A robot's curved door turns about an upright axis on this part, which joins two 608 bearings (22 mm outside, 7 wide), a belt pulley and the plate that carries the door. Measured up from the lower bearing's lower face, the bearings lie at 0 to 7 and 20 to 27 mm; the pulley, with a 28 mm bore, lies at 0 to 10, and the 3 mm plate, with a 28.2 mm hole, rests at 14, both with three M4 holes on a 19.5 mm radius, threaded in the pulley. The drive peaks at 4 N m, the door's overhanging weight tips the part with about 1 N m, screw heads on the plate leave radius 15 free above it, and 2,000 a year are wanted.

Pulley, door plate and bearings must share one axis, so this is a turned part, in 6061-T6 for light weight and easy cutting. The pulley's seat and the bearing bore are cut in one chucking, which keeps the belt's tension even as the door turns.

The bore is 21.99 mm, a light press on the 22 mm bearings, and 27 mm deep. Both bearings enter from below. A 1.5 mm lip with a 19 mm opening stops the upper one and clears its inner ring. The bearings' centres are 20 mm apart, so the 1 N m of overhang loads each with 50 N, little for a 608.

A flange 50 mm across fills the 4 mm between pulley and plate. Three M4 screws pass through plate and flange into the pulley and clamp all three together. At peak torque each screw's share is 4 / (3 x 0.0195) = 68 N, which friction under the heads carries. The outside is 27.95 mm, a sliding fit in the pulley.

CAD program (CadQuery, mm):

```python
"""Door hub."""

from math import cos, radians, sin
import cadquery as cq

LEAD_IN = 1


def polar(r, bearing, centre=(0, 0)):
    return (centre[0] + r * sin(radians(bearing)), centre[1] - r * cos(radians(bearing)))


CLEAR = {3: 3.4, 3.5: 3.9, 4: 4.5, 5: 5.5, 6: 6.6}  # clearance holes
PIN_PLAY = 0.05
HUB_BORE = 21.99
HUB_D = 28
HUB_SEAT = 27
HUB_LIP = (19, 1.5)
HUB_FLANGE = (50, 4)
HUB_SCREWS = [polar(19.5, a) for a in (60, 180, 300)]
PULLEY_H = 10


flange = (
    cq.Workplane("XY", origin=(0, 0, PULLEY_H))
    .circle(HUB_FLANGE[0] / 2)
    .extrude(HUB_FLANGE[1])
)
bore = cq.Workplane("XY").circle(HUB_BORE / 2).extrude(HUB_SEAT)

hub = (
    cq.Workplane("XY")
    .circle((HUB_D - PIN_PLAY) / 2)
    .extrude(HUB_SEAT + HUB_LIP[1])
    .union(flange)
    .cut(bore)
    .faces("<Z or >Z")
    .edges()
    .chamfer(LEAD_IN / 2)
    .faces(">Z")
    .workplane(origin=(0, 0, 0))
    .hole(HUB_LIP[0])
    .pushPoints(HUB_SCREWS)
    .hole(CLEAR[4])
)

result = hub
```
